Flank of a mowing robot's body; 120 a year, outdoors. Coordinates in mm: (aft, up) from the ground under the drive axle.

- Ends: −98 and 1,075. Hood seal line: 771 up from 262 to 812, falling 18° both ways.
- Inside: floors at 475, 412 and 510, changing at 0 and 340; 40 square tubes at (255, 620), (360, 490), (620, 490), (905, 490), (1000, 490); 12 doubler behind the drive, to 262 aft; 12 castor pad under the last two tubes, 891 to 1,014 aft.
- Outside: 4 corner plate welded on round the carrier's socket, 812 to 960 aft and 418 to 552 up.
- Drive, along a line leaning 20° aft from (0, 230): gearbox at 327, nose 66, four M10 on 100; leg bolts M12 at 255 (±48) and 388 (±58), M6 stud at 250, all sliding +3/−10.
- Carrier: M12 at (240, 450), (240, 530); M8 at (1003, 483), (1060, 530); 32 square socket at (905, 490).
- Latch 22 at (350, 716); buffer M6 at (428 ± 13, 727); 32 vent at (2, 606), its M4 screws at (−20, 628), (24, 584); tie-down 22 × 30 at (1028, 560).

Loads: wheel 2.95 kN, carrier 2.45 kN.

Everything on this flank lies in one plane, so I cut it as a single 4 mm S235 sheet with no folds. The laser places all the holes in one go, and the inside pieces are welded on.

The top edge follows the seal line. The lower edge steps with what stands behind it: 407 up under the tray, 488 along the middle, and 460 at the tail, which leaves 10 mm below the two rear tubes for the castor pad's weld. The tube at 620 hangs 18 mm below the middle edge, so only its upper 22 mm is welded to the sheet, and its end stays open below.

The gearbox hole is 68, 1 mm clear all round the nose. The leg's M12 bolts get slots 13.5 wide, and the stud gets one of 8, so the leg can slide. The M8 and M4 screws are tapped straight into the sheet. The M12 carrier bolts pass through to the doubler, which is thick enough to hold their thread.

The doubler stiffens the drive's end, and the corner plate doubles the sheet round the carrier's socket. Between the two, and aft of the corner plate, the sheet is on its own, and I can't prove it by hand under 2.45 kN. It needs a load test.

CAD program (CadQuery, mm):

```python
"""Side plate."""

from math import cos, radians, sin, tan
import cadquery as cq

WHEEL_R = 230
SIDE_T = 4
CORNER_Y = -98
TAIL_Y = 1075
NOSE_Z = 475
SILL_Z = 488
TRAY_Z = 412
FLOOR_Z = 510
TIE_DOWN_AT = (1028, 560)
EDGE_DROP = 13
TUBE = 40
CASTOR_TUBE_Y = (905, 1000)
TUBE_Z = FLOOR_Z - TUBE / 2
VENT_AT, VENT_PITCH, LATCH_AT, BUFFER_AT, BUFFER_PITCH = (2, 606), 44, (350, 716), (428, 727), 26
CARRIER_BOLTS, TAIL_SCREWS = [(240, 450), (240, 530)], [(1003, 483), (1060, 530)]  # a load carrier is fixed here
HOOD_MID = 537
HOOD_FLAT = 277
HOOD_TOP = 784
HOOD_SLOPE = 18
LEG_TILT = 20
LEG_BOLTS = [(s * w, u) for w, u in ((48, 255), (58, 388)) for s in (-1, 1)]
LEG_SLIDE = (3, -10)  # the leg is set up or down in slots, which takes up 2% of the chain's length
GUARD_POST = 250
CHAIN_CENTRES = 327
GEAR_CIRCLE = 100
GEAR_NOSE = 66


def polar(r, angle, about=(0, 0)):
    return about[0] + r * cos(radians(angle)), about[1] + r * sin(radians(angle))


def bolt_circle(d, count=4, start=45, about=(0, 0)):
    return [polar(d / 2, start + 360 * k / count, about) for k in range(count)]


def on_leg(w, u):
    """A point of the left leg in the body's side view."""
    return polar(w, -LEG_TILT, polar(u, 90 - LEG_TILT, (0, WHEEL_R)))


def roof(y, inset=0):
    """Height of the hood's outside, or of a parallel face under it."""
    flat = HOOD_FLAT - inset * tan(radians(HOOD_SLOPE / 2))
    return HOOD_TOP - inset - max(abs(y - HOOD_MID) - flat, 0) * tan(radians(HOOD_SLOPE))


GEAR_BOLTS = bolt_circle(GEAR_CIRCLE, about=(0, CHAIN_CENTRES))
CLEAR = {3: 3.4, 4: 4.5, 5: 5.5, 6: 6.6, 8: 9, 10: 11, 12: 13.5, 16: 17.5}


def window(length, width, at, radius):
    return cq.Workplane(origin=(*at, 0)).rect(length, width).extrude(SIDE_T).edges("|Z").fillet(radius)


def shifted(points, by):
    return [(x + by[0], y + by[1]) for x, y in points]


EDGE_FLAT = HOOD_FLAT - EDGE_DROP * tan(radians(HOOD_SLOPE / 2))
TOP_EDGE = [(y, roof(y, EDGE_DROP)) for y in (TAIL_Y, HOOD_MID + EDGE_FLAT, HOOD_MID - EDGE_FLAT, CORNER_Y)]
VENT_SCREWS = [(-VENT_PITCH / 2, VENT_PITCH / 2), (VENT_PITCH / 2, -VENT_PITCH / 2)]


def leg_slots(d, points):
    travel, middle = LEG_SLIDE[0] - LEG_SLIDE[1], sum(LEG_SLIDE) / 2
    return (
        cq.Workplane()
        .pushPoints([on_leg(w, u + middle) for w, u in points])
        .slot2D(travel + d, d, 90 - LEG_TILT)
        .extrude(SIDE_T)
    )


lobe, rear = TRAY_Z - 5, TUBE_Z - 30

result = (
    cq.Workplane()
    .polyline([
        (CORNER_Y, NOSE_Z), (-5, NOSE_Z), (-5, lobe), (383, lobe), (383, SILL_Z), (860, SILL_Z),
        (875, rear), (1025, rear), (TAIL_Y, 535), *TOP_EDGE,
    ])
    .close()
    .extrude(SIDE_T)
    .edges("|Z").fillet(4)
    .pushPoints([on_leg(0, CHAIN_CENTRES)]).circle((GEAR_NOSE + 2) / 2).cutBlind(SIDE_T)
    .pushPoints([on_leg(*p) for p in GEAR_BOLTS]).circle(CLEAR[10] / 2).cutBlind(SIDE_T)
    .cut(leg_slots(CLEAR[12], LEG_BOLTS))
    .pushPoints(CARRIER_BOLTS).circle(CLEAR[12] / 2).cutBlind(SIDE_T)
    .pushPoints(TAIL_SCREWS).circle(8 / 2).cutBlind(SIDE_T)
    .cut(window(32, 32, (CASTOR_TUBE_Y[0], TUBE_Z), 2))  # the cross tube drains here, and takes a carrier's square peg
    .cut(window(22, 30, TIE_DOWN_AT, 2))  # tie-down slot
    .cut(window(32, 32, VENT_AT, 8))
    .pushPoints(shifted(VENT_SCREWS, VENT_AT)).circle(4 / 2).cutBlind(SIDE_T)
    .cut(leg_slots(8, [(0, GUARD_POST)]))  # room for the guard post's stud
    .pushPoints([LATCH_AT]).circle(22.4 / 2).cutBlind(SIDE_T)
    .pushPoints(shifted([(-BUFFER_PITCH / 2, 0), (BUFFER_PITCH / 2, 0)], BUFFER_AT))
    .circle(CLEAR[6] / 2).cutBlind(SIDE_T)
)
```
